This piece closes the front of a servo motor, bolts it to the machine and holds the fixed bearing. Distances run rearward from the mounting face; angles are seen from the rear.

- Machine: 180 mm square pad, 114.3 mm register for a 3 mm pilot, four M12 bolts on a 200 circle at 45°, two M8 jacking screws on a 214 circle at 142° and 322°.
- Seal: 55 × 7, front at −1.
- Shaft: 40 mm through seal and bearing; its snap ring, 43.1 across, lies from 7.5 to 9 and goes on after the bearing and before the seal, through the seal's bore.
- Bearing: 80 × 18, front at 9; it tolerates a seat that outgrows it by 0.06.
- Bearing clamp: 2.5 mm plate, four M4 × 16 screws on a 106 circle from 60°.
- Frame: end at 16, bore 158, 2 mm O-ring, four M8 × 25 screws from the front on a 188 circle from 32°, 5 mm dowel at 58° standing out 4.
- Winding: starts at 33.5.

Loads: 2,060 N radial, 650 N forward, 490 N rearward, 75 N m. Hosed down, 100 °C, 5,000 a year.

The corners must be 16 mm thick for the bolts, while the middle only has to join the bearing to the rim. I gravity die-cast it in A356, which suits that mix, and 5,000 a year pays for the die. The bearing allows for an aluminium seat, so no liner is needed.

Outside the pilot the web is 5.5 mm thick. Six pockets in the front, 6 mm deep, leave ribs 9 mm wide and about 5 mm of metal behind them. Four ribs at the rear tie the bearing's hub to the spigot.

The bearing seat and the 157.9 mm frame spigot are turned from the rear, the pilot and seal bore from the front. The hub ends at 26.8, 0.2 mm short of the bearing's rear face, so the plate clamps the ring and not the hub. The M4 threads start 5.5 mm down: the screws can stretch and keep their preload, with 7.8 mm still engaged. Counterbores 9 mm deep sink the 8 mm heads of the M8 screws below the mounting face.

The part in CadQuery (millimetres):

```python
"""Front flange."""

import cadquery as cq
from math import cos, radians, sin, tan

GRAVITY_STOCK = 1
GRAVITY_DRAFT = 2
CORE_DRAFT = 3
CAST_R = 1.5  # inside corners of castings
LEAD_IN = 0.8  # chamfer on bores and spigots
SPIGOT_PLAY = 0.1  # H8/f7, off the spigot's diameter
PITCH = {2.5: 0.45, 3: 0.5, 4: 0.7, 6: 1, 8: 1.25}  # ISO metric coarse
TAP_DRILL = {2.5: 2.05, 3: 2.5, 4: 3.3, 6: 5, 8: 6.8}
CLEARANCE = {2.5: 2.7, 3: 3.4, 4: 4.5, 6: 6.6, 8: 9}
FLANGE, FLANGE_T, FLANGE_CORNERS, FLANGE_BLEND = 180, 16, 233, 19
PILOT_D, PILOT_H = 114.28, 3
BOLT_CIRCLE, BOLT_HOLE = 200, 13.5
JACK_CIRCLE, JACK_ANGLE = 214, 142
TIE_CIRCLE, TIE_ANGLE = 188, 32  # the screws that hold the flange to the frame
TIE_BORE = 15
TIE_BORE_DEPTH = 9
RECESS_D, HUB_FACE_AT = 104, -2
POCKETS, POCKET_INNER_D, POCKET_DEPTH, POCKET_R, POCKET_DRAFT, FRONT_RIB = 6, 77, 6, 3, 8, 9
SEAL_D, SEAL_W, SEAL_AT, SEAL_MOUTH = 55, 7, -1, 2
SEAL_LIP_D = 47  # shoulder behind the seal
FLANGE_WEB, FLANGE_WEB_INNER = 5.5, 9  # rear faces of the web
HUB_WALL, SPIGOT_WALL, RIB = 5.5, 5, 4
SPIGOT_L = 6
GROOVE_W = 2.65
GROOVE_DEPTH = 1.55
GROOVE_FROM = 1.3
DOWEL_D = 5
DOWEL_OUT = 4
DOWEL_ANGLE = 58
FRONT_BEARING, FRONT_BEARING_AT = (40, 80, 18), 9  # EC-6208 fixes the shaft; two polymer bands swell with the seat
RING_LAND = 4.5  # how far a shoulder covers an outer ring
RETAINER_AT = FRONT_BEARING_AT + FRONT_BEARING[2]
RETAINER_T = 2.5
RETAINER_CIRCLE = 106
RETAINER_BOSS, RETAINER_NIP = 11, 0.2  # the hub stops short, so that the plate clamps even a ring 0.12 under size
RETAINER_TURN = 15  # its screws stand between the coils
HUB_END_AT = RETAINER_AT - RETAINER_NIP
FRAME_FRONT_BORE = 158


def polar(radius, angle):
    return radius * cos(radians(angle)), radius * sin(radians(angle))


def circle_of(diameter, count, first):
    return [polar(diameter / 2, first + 360 * k / count) for k in range(count)]


def slope(length, angle):
    return length * tan(radians(angle))


def half_section(points):
    """The section of a round piece: (radius, z) or (radius, z, fillet) at each corner."""
    corners = [p[:2] for p in points]
    section = cq.Sketch().polygon([*corners, corners[0]])
    for p in points:
        if len(p) > 2:
            corner = cq.selectors.NearestToPointSelector((p[0], p[1], 0))
            section = section.reset().vertices(corner).fillet(p[2])
    return cq.Workplane("XZ").placeSketch(section.reset())


def turned(points):
    return half_section(points).revolve(360, (0, 0, 0), (0, 1, 0))


def tap_depths(size, engaged):
    """Depth of the thread and of its core hole, for a screw that enters so far."""
    thread = round(engaged + 1.6 * PITCH[size], 1)
    return thread, round(thread + 1.7 * PITCH[size], 1)


def sunk(points, start, diameter, depth):
    """Cylinders to cut at the points, from the height start; a negative depth goes down."""
    return cq.Workplane("XY", origin=(0, 0, start)).pushPoints(points).circle(diameter / 2).extrude(depth)


BOLTS = circle_of(BOLT_CIRCLE, 4, 45)
JACKS = circle_of(JACK_CIRCLE, 2, JACK_ANGLE)
TIES = circle_of(TIE_CIRCLE, 4, TIE_ANGLE)
DOWEL = polar(TIE_CIRCLE / 2, DOWEL_ANGLE)
RETAINER_SCREWS = circle_of(RETAINER_CIRCLE, 4, 45 + RETAINER_TURN)
RETAINER_SCREW = (4, 16, 16 - RETAINER_T - RETAINER_NIP)
RETAINER_RELIEF = 5.5
DOWEL_SHALLOW = DOWEL_OUT + 1


def flange_outline():
    return (
        cq.Sketch()
        .rect(FLANGE, FLANGE)
        .circle(FLANGE_CORNERS / 2, mode="i")
        .vertices()
        .fillet(FLANGE_BLEND)
        .reset()
    )


FRONT_SPIGOT_R = (FRAME_FRONT_BORE - SPIGOT_PLAY) / 2
FRONT_GROOVE_AT = FLANGE_T + GROOVE_FROM
FLANGE_FACE = [(RECESS_D / 2 - 1, -PILOT_H), (PILOT_D / 2 - 0.5, -PILOT_H), (PILOT_D / 2, 0.5 - PILOT_H), (PILOT_D / 2, 0),
               (FLANGE_CORNERS / 2 - 1.5, 0), (FLANGE_CORNERS / 2 + 1, 2.5)]
FLANGE_SEAL_BORE = [(SEAL_D / 2 + SEAL_MOUTH + 0.5, HUB_FACE_AT - 0.25), (SEAL_D / 2, HUB_FACE_AT + SEAL_MOUTH / 2),
                    (SEAL_D / 2, SEAL_AT + SEAL_W), (SEAL_LIP_D / 2 - 2, SEAL_AT + SEAL_W)]
FLANGE_SPIGOT = [(FRONT_SPIGOT_R - SPIGOT_WALL - 1, FLANGE_T + SPIGOT_L), (FRONT_SPIGOT_R - LEAD_IN, FLANGE_T + SPIGOT_L),
                 (FRONT_SPIGOT_R, FLANGE_T + SPIGOT_L - LEAD_IN), (FRONT_SPIGOT_R, FLANGE_T), (FLANGE_CORNERS / 2 + 1, FLANGE_T)]
FLANGE_SEAT = [(RETAINER_CIRCLE / 2 + RETAINER_BOSS, HUB_END_AT), (FRONT_BEARING[1] / 2 + LEAD_IN, HUB_END_AT),
               (FRONT_BEARING[1] / 2, HUB_END_AT - LEAD_IN), (FRONT_BEARING[1] / 2, FRONT_BEARING_AT),
               (FRONT_BEARING[1] / 2 - RING_LAND - 1, FRONT_BEARING_AT)]


def flange_casting():
    hub_top, spigot_top, back = HUB_END_AT + GRAVITY_STOCK, FLANGE_T + SPIGOT_L + GRAVITY_STOCK, FLANGE_T + GRAVITY_STOCK
    seat_r, hub_r = FRONT_BEARING[1] / 2 - GRAVITY_STOCK, FRONT_BEARING[1] / 2 + HUB_WALL
    room_r, seal_r, land_r = FRONT_SPIGOT_R - SPIGOT_WALL, SEAL_D / 2 - GRAVITY_STOCK, FRONT_BEARING[1] / 2 - RING_LAND
    relief = FRONT_BEARING_AT - 1  # clears the inner ring and the bearing's seal
    lip = SEAL_AT + SEAL_W - GRAVITY_STOCK

    sector = cq.Sketch().circle(RECESS_D / 2 - 0.3).circle(POCKET_INNER_D / 2, mode="s")
    for k in range(POCKETS // 2):
        sector = sector.rect(RECESS_D + 4, FRONT_RIB, angle=360 * k / POCKETS, mode="s")
    sector = sector.reset().vertices().fillet(POCKET_R).reset()
    pocket = (
        cq.Workplane("XY", origin=(0, 0, HUB_FACE_AT))
        .placeSketch(sector)
        .extrude(POCKET_DEPTH, taper=POCKET_DRAFT)
        .faces(">Z")
        .edges()
        .fillet(CAST_R)
        .rotate((0, 0, 0), (0, 0, 1), 90)
    )

    casting = (
        cq.Workplane("XY", origin=(0, 0, -GRAVITY_STOCK))
        .placeSketch(flange_outline())
        .extrude(FLANGE_T + 2 * GRAVITY_STOCK, taper=GRAVITY_DRAFT)
        .cut(sunk([(0, 0)], back, 2 * FRONT_SPIGOT_R - 2, -(back + GRAVITY_STOCK)))
    )
    casting = casting.union(turned([
        (SEAL_LIP_D / 2, relief), (SEAL_LIP_D / 2 + 0.2, lip), (seal_r - 0.4, lip, 1), (seal_r, HUB_FACE_AT),
        (RECESS_D / 2 - 0.1, HUB_FACE_AT), (RECESS_D / 2, -PILOT_H - GRAVITY_STOCK), (PILOT_D / 2 + GRAVITY_STOCK, -PILOT_H - GRAVITY_STOCK),
        (PILOT_D / 2 + GRAVITY_STOCK + 0.2, -GRAVITY_STOCK, 1), (FRONT_SPIGOT_R + 3, -GRAVITY_STOCK), (FRONT_SPIGOT_R + 3, back),
        (FRONT_SPIGOT_R + GRAVITY_STOCK + 0.3, back, 1), (FRONT_SPIGOT_R + GRAVITY_STOCK, spigot_top), (room_r, spigot_top),
        (room_r - slope(spigot_top - FLANGE_WEB, CORE_DRAFT), FLANGE_WEB, 2), (PILOT_D / 2 + 1, FLANGE_WEB, 2),
        (RECESS_D / 2 + 1, FLANGE_WEB_INNER, 2), (hub_r + slope(hub_top - FLANGE_WEB_INNER, CORE_DRAFT), FLANGE_WEB_INNER, 2),
        (hub_r, hub_top), (seat_r + 0.2, hub_top), (seat_r - 0.6, FRONT_BEARING_AT + GRAVITY_STOCK, 1),
        (land_r + 0.4, FRONT_BEARING_AT + GRAVITY_STOCK), (land_r - 0.6, relief)]))

    # Ribs and the retainer's bosses
    ribs = (
        cq.Workplane("XY", origin=(0, 0, FLANGE_WEB - 1))
        .polarArray((hub_r + room_r) / 2, 0, 360, 4)
        .rect(room_r - hub_r + 4, RIB + 1)
        .extrude(FLANGE_T - FLANGE_WEB - 1, taper=CORE_DRAFT)
    )

    def rib_joint(edge):
        """Where a rib meets the web, the hub or the spigot; its long top edges stay sharp."""
        c = edge.Center()
        across, along = sorted((abs(c.x), abs(c.y)))
        return (across < RIB and hub_r < along < room_r and FLANGE_WEB - 0.1 < c.z < FLANGE_T
                and edge.Length() < 20)

    casting = casting.union(ribs).edges().filter(rib_joint).fillet(CAST_R)

    boss_outline = (
        cq.Sketch()
        .rect(RETAINER_BOSS + 7, RETAINER_BOSS + 1)
        .vertices()
        .fillet(RETAINER_BOSS / 2 - 1)
        .reset()
    )
    boss = (
        cq.Workplane("XY", origin=(0, 0, FLANGE_WEB - 1))
        .placeSketch(boss_outline)
        .extrude(hub_top - FLANGE_WEB + 1, taper=GRAVITY_DRAFT)
        .translate((RETAINER_CIRCLE / 2 - 2.5, 0, 0))
    )
    for k in range(4):
        casting = casting.union(boss.rotate((0, 0, 0), (0, 0, 1), 45 + RETAINER_TURN + 90 * k))
    casting = casting.cut(pocket)

    # Cored leads for the mounting holes and the counterbores
    bolt_leads = (
        cq.Workplane("XY", origin=(0, 0, -GRAVITY_STOCK))
        .pushPoints(BOLTS)
        .circle(BOLT_HOLE / 2 - 0.6)
        .extrude(back + GRAVITY_STOCK, taper=GRAVITY_DRAFT)
    )
    tie_leads = (
        cq.Workplane("XY", origin=(0, 0, -GRAVITY_STOCK))
        .pushPoints(TIES)
        .circle(TIE_BORE / 2 - 0.6)
        .extrude(TIE_BORE_DEPTH, taper=CORE_DRAFT)
        .faces(">Z")
        .edges()
        .fillet(CAST_R)
    )
    return casting.cut(bolt_leads).cut(tie_leads)


flange = flange_casting()
front, rear = -PILOT_H - 2, RETAINER_AT + 2
for contour, side in ((FLANGE_FACE, front), (FLANGE_SEAL_BORE, front), (FLANGE_SPIGOT, rear), (FLANGE_SEAT, rear)):
    flange = flange.cut(turned([*contour, (contour[-1][0], side), (contour[0][0], side)]))

groove = (  # O-ring groove
    cq.Workplane("XY", origin=(0, 0, FRONT_GROOVE_AT))
    .circle(FRONT_SPIGOT_R + 1)
    .circle(FRAME_FRONT_BORE / 2 - GROOVE_DEPTH)
    .extrude(GROOVE_W)
)
thread, core = tap_depths(RETAINER_SCREW[0], RETAINER_SCREW[2])
flange = (
    flange.cut(groove)
    .cut(sunk(BOLTS, 0, BOLT_HOLE, FLANGE_T))
    .cut(sunk(JACKS, 0, 8, FLANGE_T))
    .cut(sunk(TIES, 0, TIE_BORE, TIE_BORE_DEPTH))
    .cut(sunk(TIES, 0, CLEARANCE[8], FLANGE_T))
    .cut(sunk(RETAINER_SCREWS, HUB_END_AT, RETAINER_SCREW[0], -thread))
    .cut(sunk(RETAINER_SCREWS, HUB_END_AT, TAP_DRILL[RETAINER_SCREW[0]], -core))
    .cut(sunk(RETAINER_SCREWS, HUB_END_AT, CLEARANCE[4], -RETAINER_RELIEF))
    .cut(sunk([DOWEL], FLANGE_T, DOWEL_D + 0.1, -DOWEL_SHALLOW))
)

result = flange
```
